- The tilting head of a robot's wrist: it carries the tool flange's bearings and encloses a pair of mitre gears, 57 mm across.
- Datum: crossing of tilt axis (y, to the left) and flange axis (x, towards the tool); mm.
- Trunnions bear on its sides at y ±32. Right: spigot 50, six M6 on a 32 radius, one 6 mm pin at x −32. Left: spigot 58, six M5 on a 33.5 radius. Both sixes stand at 70, 110, 150, 210, 250 and 290° from x.
- Flange bearings: two cups, 55 across, with a spacer, together from x 41 to 82.
- A cap, 64 × 92, closes the front at x 84 with four M6 at (±22, ±37).
- Room: cheeks 68 apart; behind, a free circle of 100 round the tilt axis. The head tilts from −125 to 120°; at −125° the housing comes within 34 of the flange axis, as far out as x 59.
- Tilt torque of 400 N m peak enters on the right. Payload moment 132 N m.
- Oil inside; 500 needed each year.

There is little room for metal. The 55 mm bearing bore leaves only 4.5 mm on each side of a body 64 mm wide. Ductile iron is more than twice as stiff as aluminium there, holds its threads better, and grows with the bearings when warm.

At the rear the body is a round drum of 96 mm, which turns freely in the 100 mm circle. In front of that, a neck 64 mm high clears the housing by 2 mm at full tilt, and then widens into a block 92 mm high that takes the cap's screws.

Both mitre gears go in through the left trunnion's 58 mm opening, and the cored room inside is 60 mm across. The bearing bore ends in a shoulder 2 mm high at x 41, against which the cap clamps cups and spacer.

At peak, each of the six M6 screws on the right sees 400 / (0.032 × 6) = 2.1 kN, and the pin helps.

The body is sand-cast on its side, with draft from the middle plane, and machined on both sides and the nose.

The part in CadQuery (millimetres):

```python
"""Tilt body."""

import math
import cadquery as cq

STOCK = 3  # left on cast faces that are machined
DRAFT = 1.5
LEAD_IN = 0.6
DRILL_POINT = math.tan(math.radians(20))
PITCH = {5: 0.8, 6: 1}


def polar(radius, angle, about=(0, 0)):
    return (about[0] + radius * math.cos(math.radians(angle)), about[1] + radius * math.sin(math.radians(angle)))


def drilled(*wall):
    """A hole's solid, down from the origin, with a drill point; wall: corners (radius, depth)."""
    r, deep = wall[-1]
    profile = [(0, 0), *wall, (0, deep + r * DRILL_POINT)]
    return (
        cq.Workplane("XZ")
        .polyline([(q, -z) for q, z in profile])
        .close()
        .revolve(360, (0, 0), (0, 1))
        .val()
    )


def tapped(size, depth):
    """A thread at its full diameter, with the tap drill's hole under it."""
    pitch = PITCH[size]
    r = (size - pitch) / 2
    return drilled((size / 2, 0), (size / 2, depth), (r, depth), (r, depth + 3 * pitch))


TILT_HALF, TILT_NOSE = 32, 84
TRUNNION_ANGLES, TRUNNION_DOWEL = (70, 110, 150, 210, 250, 290), (-32, 0)
TRUNNION_HOLES, CROSS_HOLES = ([polar(radius, a) for a in TRUNNION_ANGLES] for radius in (32, 33.5))
TRUNNION_PILOTS = {-1: 50, 1: 58}  # both mitre gears go in through the left one
FLANGE_CUPS, FLANGE_BEARING = (52.5, 70.5), (35, 55, 14, 11.5)  # the cups' backs; bore, outside, width and cup's width

# skin, with draft both ways from the parting at y = 0
slope = math.degrees(math.atan2(46 - 32, 76 - 68))
trim = math.tan(math.radians(slope / 2))  # from a corner to the end of its arc, for a radius of 1
neck = [(68 - 4 * trim, 32), polar(4 * trim, slope, (68, 32))]
shoulder = [polar(-3 * trim, slope, (76, 46)), (76 + 3 * trim, 46)]
nose = (
    cq.Workplane("XZ")
    .moveTo(0, 32)
    .lineTo(*neck[0])
    .tangentArcPoint(neck[1], relative=False)
    .lineTo(*shoulder[0])
    .tangentArcPoint(shoulder[1], relative=False)
    .lineTo(TILT_NOSE + STOCK, 46)
    .lineTo(TILT_NOSE + STOCK, -46)
    .lineTo(shoulder[1][0], -shoulder[1][1])
    .tangentArcPoint((shoulder[0][0], -shoulder[0][1]), relative=False)
    .lineTo(neck[1][0], -neck[1][1])
    .tangentArcPoint((neck[0][0], -neck[0][1]), relative=False)
    .lineTo(0, -32)
    .close()
    .extrude(TILT_HALF, taper=DRAFT)
)
half = cq.Workplane("XZ").circle(48).extrude(TILT_HALF, taper=DRAFT).union(nose)
skin = half.union(half.mirror("XZ"))

# room for the mitre gears
room = (
    cq.Workplane("XY")
    .polyline([(-12, 0), (-12, 22), (-4, 30), (28.5, 30), (35, 23.5), (35, 0)])
    .close()
    .revolve(360, (0, 0), (1, 0))
)

# trunnion pilots
right, left = (TRUNNION_PILOTS[side] / 2 for side in (-1, 1))
pilots = (
    cq.Workplane("XY")
    .polyline([
        (0, -TILT_HALF),
        (right + LEAD_IN, -TILT_HALF),
        (right, LEAD_IN - TILT_HALF),
        (right, -1),
        (left, -1),
        (left, TILT_HALF - LEAD_IN),
        (left + LEAD_IN, TILT_HALF),
        (0, TILT_HALF),
    ])
    .close()
    .revolve(360, (0, 0), (0, 1))
)

# flange bearings and the way to the mitre gears
seat = FLANGE_CUPS[0] - FLANGE_BEARING[3]
bearing = FLANGE_BEARING[1] / 2
flange_bore = (
    cq.Workplane("XY")
    .polyline([
        (31, 0),
        (31, 51 / 2),
        (seat, 51 / 2),
        (seat, bearing),
        (TILT_NOSE - LEAD_IN, bearing),
        (TILT_NOSE, bearing + LEAD_IN),
        (TILT_NOSE, 0),
    ])
    .close()
    .revolve(360, (0, 0), (1, 0))
)

right_side = cq.Workplane("XZ", origin=(0, -TILT_HALF, 0))
left_side = cq.Workplane(cq.Plane(origin=(0, TILT_HALF, 0), xDir=(1, 0, 0), normal=(0, 1, 0)))
nose_face = cq.Workplane("YZ", origin=(TILT_NOSE, 0, 0))

# trunnion screws and dowel, nose cap screws
m5, m6, cap_screw = tapped(5, 13), tapped(6, 13), tapped(6, 12)
dowel = drilled((3 + LEAD_IN, 0), (3, LEAD_IN), (3, 10), (2.9, 10), (2.9, 12))
cross_screws = left_side.pushPoints(CROSS_HOLES).eachpoint(lambda loc: m5.moved(loc), True)
trunnion_screws = right_side.pushPoints(TRUNNION_HOLES).eachpoint(lambda loc: m6.moved(loc), True)
trunnion_dowel = right_side.pushPoints([TRUNNION_DOWEL]).eachpoint(lambda loc: dowel.moved(loc), True)
cap_screws = nose_face.rarray(44, 74, 2, 2).eachpoint(lambda loc: cap_screw.moved(loc), True)

result = (
    skin
    .cut(nose_face.rect(120, 120).extrude(2 * STOCK + 1))
    .cut(room)
    .cut(pilots)
    .cut(flange_bore)
    .cut(cross_screws)
    .cut(trunnion_screws)
    .cut(trunnion_dowel)
    .cut(cap_screws)
)
```
